Three equal bearings carry the rotor shaft of an oil-sealed vacuum pump, one in each of its iron plates. Design that bearing.

- Shaft: ground and hardened, 19.97 mm in diameter, 1,450 rpm, running continuously.
- Load: up to 620 N, always in the same direction.
- Housing: bore 26 mm, 14 mm deep, ending at a shoulder. A rotor runs across the open end and must not touch the bearing. The hole through the shoulder is 20.5 mm in two plates and 10 mm in the last, where the shaft's full diameter ends 2 mm before the shoulder.
- Oil: 2.6 bar, 70 to 80 °C, through a 5 mm hole in the housing wall, centred 6 mm from the shoulder. The load presses the shaft toward this side.
- In one plate, oil must also pass round the bearing to a second hole opposite.
- The three bearings must line up once the plates are dowelled together.
- Quantity: 9,000 a year.

With pressure oil at hand and a steady load, a plain bush is enough. On 20 × 13.8 mm, 620 N gives 2.2 MPa, at a sliding speed of 1.5 m/s (π × 0.020 × 1,450 / 60). I turn it complete from phosphor bronze bar.

The outside is 26.05 mm, for a press fit of 0.05 mm, and one end is tapered over 1 mm to start it. The length of 13.8 mm leaves the bush 0.2 mm below the rotor's face. After pressing, all three are honed in line to 20 mm, which leaves 0.03 mm for oil. The hone enters through the first plate and stops at the last plate's shoulder. If the bore stays tight over the last millimetre there, the shaft is already thinner. That bush carries on 11.8 mm, where even 620 N would give only 2.6 MPa.

Before pressing, the bore is turned to 19.9 mm. The press fit closes it by about 0.04 mm, so a bore turned to 20 mm would leave the hone only 0.02 mm a side, too little to bring three plates into line. From 19.9 mm it has 0.07 mm a side.

Oil arrives on the loaded side, where the shaft would cover a hole. A groove round the outside, 4 mm wide, takes it to a 3 mm hole on the far side, where the clearance is open. The same groove passes oil on to the second housing hole. After honing, it leaves 2.25 mm of wall beneath it.

The model, in FreeCAD:

```python
"""Bush. The rotor's end is at z = 0, the tapered end at the housing's shoulder; oil arrives from +X."""

import FreeCAD as App
import Part
from FreeCAD import Vector

JOURNAL = 20
BUSH_BORE = JOURNAL - 0.1  # as turned; honed to the journal's size once pressed in
BUSH_D = 26
BUSH_L = 13.8
BUSH_HOLE = 3
BUSH_PRESS = 0.05


def turned(*profile):
    """A solid of revolution about z from (diameter, z) corners."""
    points = [Vector(d / 2, 0, z) for d, z in profile]
    face = Part.Face(Part.makePolygon(points + points[:1]))
    return face.revolve(Vector(0, 0, 0), Vector(0, 0, 1), 360)


def ring(inside, outside, start, end):
    return turned((inside, start), (outside, start), (outside, end), (inside, end))


BUSH_PROFILE = [(BUSH_D - 0.6, BUSH_L), (BUSH_D + BUSH_PRESS, BUSH_L - 1), (BUSH_D + BUSH_PRESS, 0)]
BUSH_GROOVE = (BUSH_D - 1.5, BUSH_L / 2 - 2, BUSH_L / 2 + 2)

bush = turned((BUSH_BORE, BUSH_L), *BUSH_PROFILE, (BUSH_BORE, 0))
d, start, end = BUSH_GROOVE
bush = bush.cut(ring(d, BUSH_D + 1, start, end))
# on the side that the gas load leaves open
bush = bush.cut(Part.makeCylinder(BUSH_HOLE / 2, 5, Vector(-BUSH_D / 2, 0, BUSH_L / 2), Vector(1, 0, 0)))

result = bush
Part.show(result)
```
